Cold water, about 12 °C, runs through a plastic trough in an air conditioner, and this part must keep the trough's outside from sweating in 27 °C air with a dew point of 18.6 °C. Inside, the trough is 745 × 42 at its rim, with 2.5 mm walls narrowing 0.6° downward; its floor is 30.5 below the rim near the right end and rises 1:95 to the left, and a 12.4 mm drain leaves through the rear wall 11.5 from that end, 24 below the rim. A coil stands in it with its foot 15 below the rim and its inner face 6.5 from the rear wall, from 128 to 711 mm from the right end, and air must not slip under that foot; 200,000 a year.

Expanded polystyrene, moulded to the trough's shape and glued in, insulates well and soaks up little water. With 4 mm of foam (0.114 m²K/W), the plastic wall (0.017) and the air outside (0.125), the trough's outer face stays at 27 − 15 × 0.125 / 0.256 = 19.7 °C. That is just above the dew point, so a damp-room test must confirm it.

The liner's floor keeps the 1:95 fall. Along the coil, the rear wall is thickened to 6.3 mm and stands up to the rim. It comes within 0.2 mm of the fins and overlaps them by 15, which blocks the path under the foot while the water runs along in front.

A 13 mm wide opening at the drain goes through the rear wall and ends at the top of the liner's floor, so no step holds the water back. An opening that goes on down through the floor bares about 13 × 5 mm of the trough's plastic floor to the water. There the outer face falls to 27 − 15 × 0.125 / 0.142 = 13.8 °C, 4.8 below the dew point, and sweats. So the 4 mm of foam runs on under the opening to the trough's rear wall, and the outer face stays at 19.7 °C there too. The liner's floor is still over 3 mm above the drain's lowest point, so the water runs out. Closed below, the opening is punched through the rear wall after moulding. The liner is open upward and leaves its mould in one pull.

CAD program (CadQuery, mm):

```python
"""Pan liner.

x runs to the right, y to the rear and z up. Inside, the trough's right end is at x = 371.5 and its rear wall at y = -151.5, both at the rim, which is at z = 105.
"""

import math
import cadquery as cq

WALL, DRAFT = 2.5, 0.6
LEAN = math.tan(math.radians(DRAFT))
FALL = 1 / 95  # of the trough's floor
TOP = 280
DUCT = (-343, 247)  # end walls of the air duct; the coil is centred between them
DUCT_X = sum(DUCT) / 2
FINS = 390
FIN_PITCH = 1.5
FIN_T = 0.15
PACK = (FINS - 1) * FIN_PITCH + FIN_T
SLAB_FOOT = (-158, 90)
PACK_X = (DUCT_X - PACK / 2, DUCT_X + PACK / 2)
PAN_X, PAN_Y, PAN_RIM, PAN_LOW = (-376, 374), (-196, -149), 105, 72
LINER_T = 4
SPIGOT = (360, 81.2)


def drafted(xs, ys, zs, grow=1):
    """A block that has its sizes at the first of its two heights, and widens (grow 1) or narrows (-1) by the draft toward the second."""
    more = grow * LEAN * abs(zs[1] - zs[0])

    def profile(plane, span):
        low, high = min(span), max(span)
        return (
            cq.Workplane(plane)
            .polyline([(low, zs[0]), (high, zs[0]), (high + more, zs[1]), (low - more, zs[1])])
            .close()
            .extrude(500, both=True)
        )

    return profile("XZ", xs).intersect(profile("YZ", ys))


def about(middle, size):
    return middle - size / 2, middle + size / 2


def trough(d):
    """The drain pan's trough (d = 0), or the room inside a wall of d; it falls toward the spigot."""
    (x0, x1), (y0, y1) = PAN_X, PAN_Y
    floor = [(x, PAN_LOW + d + FALL * (SPIGOT[0] - x)) for x in (-400, 400)]
    above = cq.Workplane("XZ").polyline(floor + [(400, TOP), (-400, TOP)]).close().extrude(300)
    return drafted((x0 + d, x1 - d), (y0 + d, y1 - d), (PAN_RIM, 60), -1).intersect(above)


def liner_port():
    """The drain's opening, punched through the rear wall down to the top of the liner's floor."""
    port = drafted(about(SPIGOT[0], 13), (PAN_Y[1], PAN_Y[1] - WALL - LINER_T - 1), (SPIGOT[1] + 7, 60))
    # the room inside the liner, moved back through its rear wall, keeps the opening off the floor
    return port.intersect(trough(WALL + LINER_T).translate((0, LINER_T + 1, 0)))


# stops air going round the coil's foot
baffle = drafted(
    (PACK_X[0] + 0.5, PACK_X[1] - 0.5), (SLAB_FOOT[0] + 0.2, PAN_Y[1]), (PAN_RIM, 60)
).intersect(trough(WALL + 1))

liner = trough(WALL).cut(trough(WALL + LINER_T)).union(baffle).cut(liner_port())

result = liner
```
